A furnace wall has two solid layers, with fibre behind. At three places a temperature probe passes through all of them. This is the second layer's piece at such a place.

Radii are from the furnace's axis, angles from the probe and heights from the mortar bed below.
- The front layer ends at radius 770 mm. Its upright joints lie 15° either side of the probe; this layer's joints mustn't fall behind them.
- The fibre starts at radius 886 mm.
- Twelve pieces fill each course, which repeats every 184 mm. All joints are 2 mm of mortar.
- The probe has a ceramic sheath of 10 mm. It runs straight toward the axis, 92 mm up, and is held by the casing. The lining rises by up to 4 mm against it in the heat, and mustn't bend it.

The furnaces need 75 a year.

The brick insulates behind the front layer and must leave the probe alone. I cut it from a slab of light diatomite firebrick: 30° wide, 182 mm high, from radius 772 to 884 mm. That leaves 2 mm for mortar on every side.

If the brick were centred on the probe, its joints would lie straight behind those of the front layer, and heat would find an open line through both. So the probe's hole is drilled 7.5° off the brick's middle. The joints then fall 7.5° from those in front, which is about 100 mm at this radius. Some 90 mm of brick still remains between the hole and the nearer side.

The hole is 20 mm wide and 92 mm above the bed. It leaves 5 mm all round the 10 mm sheath, so a rise of 4 mm doesn't reach it. A close hole would load the brittle sheath sideways at every heating.

CAD program (build123d, mm):

```python
"""Probe backing. z is the furnace's axis, and z = 0 the top of the mortar bed below; +x runs through the brick's middle, so the probe lies at -7.5 degrees."""

from build123d import *

T8 = 7.94
BASE_H = 100
SHELL_D = 2000
SHELL_R = SHELL_D / 2
SHELL_Z = BASE_H + T8
INLET_Z = 287
INLET_SIDE = 100
MORTAR, BRICKS = 2, 12
BRICK_ANGLE = 360 / BRICKS
WALL_R = 770
BACKING_R = 884
BOARD_T = 50
COURSE_H = 184
BRICK_H, LINING_Z = COURSE_H - MORTAR, SHELL_Z + BOARD_T
BACKING_SHIFT = 7.5
PROBE_HOLE = 20
RIBBON_T = 1.3
WAVE_PITCH = 18
WAVE_LEGS = 18
END_LEGS = 6
WAVE_EDGE = (WAVE_LEGS - 1) * WAVE_PITCH / 2
LEAD_Z = 30
LEAD_FLAT = 3
LEAD_Y = WAVE_EDGE - (END_LEGS - 1) * WAVE_PITCH - RIBBON_T / 2 - LEAD_FLAT
LEAD_TUBE_D = 25
LEAD_HOLE = 28
LEAD_HOLE_Z = LEAD_Z + (LEAD_HOLE - LEAD_TUBE_D) / 2
LOW = (Align.CENTER, Align.CENTER, Align.MIN)
CORNER = (Align.MIN, Align.CENTER, Align.MIN)
X = Vector(1, 0, 0)


def radial(azimuth):
    return X.rotate(Axis.Z, azimuth)


def polar(azimuth, r=0, z=0, aside=0):
    return Rot(0, 0, azimuth) * Pos(r, aside, z)


def outward(azimuth, r, z, aside=0):
    """A place on a wall, whose z points away from the axis and whose x points down."""
    return polar(azimuth, r, z, aside) * Rot(0, 90, 0)


def drill_at(d, places, depth):
    with Locations(*places):
        Cylinder(d / 2, depth, align=LOW, mode=Mode.SUBTRACT)


AIR_FLOOR = INLET_Z - INLET_SIDE / 2 - LINING_Z


def sector(inner, outer, height, angle=BRICK_ANGLE, flat=False):
    """A block of a ring about +x, less its mortar joints; flat: its hot face is plane."""
    with BuildPart() as part:
        with BuildSketch():
            Circle(outer)
            if flat:
                with Locations((inner, 0)):
                    Rectangle(3 * outer, 3 * outer, align=(Align.MAX, Align.CENTER), mode=Mode.SUBTRACT)
            elif inner:
                Circle(inner, mode=Mode.SUBTRACT)
        extrude(amount=height)
        for side in (-1, 1):
            inward = radial(side * (angle / 2 - 90))
            split(bisect_by=Plane(origin=inward * MORTAR / 2, z_dir=inward))
    return part.part


def make_backing_brick():
    return sector(WALL_R + MORTAR, BACKING_R, BRICK_H)


block = make_backing_brick()
kind = "probe"
turn = -BACKING_SHIFT
lead_hole = LEAD_HOLE

with BuildPart() as part:
    add(block)
    if kind == "terminal":
        drill_at(lead_hole, [outward(turn, 0, LEAD_HOLE_Z, side * LEAD_Y) for side in (-1, 1)], SHELL_R)
    if kind == "probe":
        drill_at(PROBE_HOLE, [outward(turn, 0, COURSE_H / 2)], SHELL_R)
    if kind == "inlet":
        with Locations(polar(turn, 0, AIR_FLOOR)):
            Box(SHELL_R, INLET_SIDE, COURSE_H, align=CORNER, mode=Mode.SUBTRACT)

result = part.part
```
